Two limit switches guard the ends of the feed slide's stroke on a gear cutting machine. One dog on the slide's end face has to work both.

Measure outward from that end face and up or down from the slide's underside. The switch rollers are 11 mm in diameter and 4 mm wide, with upright axes and their mid-height 29.5 mm below the underside. Their free tips lie on one line parallel to the travel, and they can be pushed in 6 mm.

At the front working end the front roller's axis is 2 mm outward of the face. At the rear working end the rear roller's is 38 mm outward. Both must still be free there, and fully tripped 12 mm further on, where the slide meets its buffers. Speed is 80 mm/s.

Room: a sheet guard 27 mm above the underside, the bed 62 mm below it, and a lid 41 mm from the line of roller tips, on the side away from the switches. Some oil gets in. 30 a year.

One block with a ramp at each end serves both switches, because they are approached from opposite sides.

It is 40 mm long. Each ramp runs 12 mm and rises 6 mm, starting 2 mm short of the free roller tips and ending 4 mm past them. At a working end the roller still clears the ramp by 0.3 mm. Twelve millimetres further it stands on the 16 mm flat crest, pushed in 4 mm of its 6, so the switch is never driven to its stop. The slope of about 27 degrees pushes the roller in gradually.

The block reaches 36 mm below the slide's underside, past the rollers' lower edge, and 22 mm above it, where it is screwed on. Two M6 screws side by side, 18 mm apart, keep it from turning. Their heads are sunk.

I mill it from C45, since rollers run on it, and blacken it against rust.

The model, in OpenSCAD:

```openscad
// Switch dog, in coordinates that travel with the slide: the slide's end face lies at x = 680 and looks toward +x,
// its underside at z = 670, and the free roller tips at y = 259, with the switches toward +y.

$fn = 96;
eps = 0.01;

CLEAR = 6.6;  // M6
CAP_HEAD = 10;  // ISO 4762: head
BED_TOP = 608;
KERB_TOP = BED_TOP + 20;
SLIDE_X = [-110, 680];
DOG_X = [SLIDE_X[1], SLIDE_X[1] + 40];
DOG_Y = [221, 263];
DOG_Z = [KERB_TOP + 6, 692];
DOG_RAMP = [12, 6];
DOG_GRIP = 28;
// a place is the middle of a head's seat; the heads look toward +x, and the thread begins DOG_GRIP below the seat
DOG_SCREWS = [for (y = [230, 248]) [DOG_X[0] + DOG_GRIP, y, DOG_Z[1] - 11]];


// Extrudes a sketch between two heights.
module prism(z) {
    translate([0, 0, z[0]])
        linear_extrude(z[1] - z[0])
            children();
}


// Clearance holes, with counterbores that reach sunk above the heads' seats.
module drill(places, grip, sunk) {
    for (place = places)
        translate(place)
            rotate([0, 90, 0]) {
                translate([0, 0, -grip - eps])
                    cylinder(d = CLEAR, h = grip + 2 * eps);
                cylinder(d = CAP_HEAD + 2, h = sunk);
            }
}


module dog_outline() {
    left = DOG_X[0];
    right = DOG_X[1];
    back = DOG_Y[0];
    crest = DOG_Y[1];
    run = DOG_RAMP[0];
    rise = DOG_RAMP[1];
    polygon([
        [left, back],
        [right, back],
        [right, crest - rise],
        [right - run, crest],
        [left + run, crest],
        [left, crest - rise]
    ]);
}


difference() {
    prism(DOG_Z) dog_outline();
    drill(DOG_SCREWS, DOG_GRIP, DOG_X[1] - DOG_X[0]);
}
```
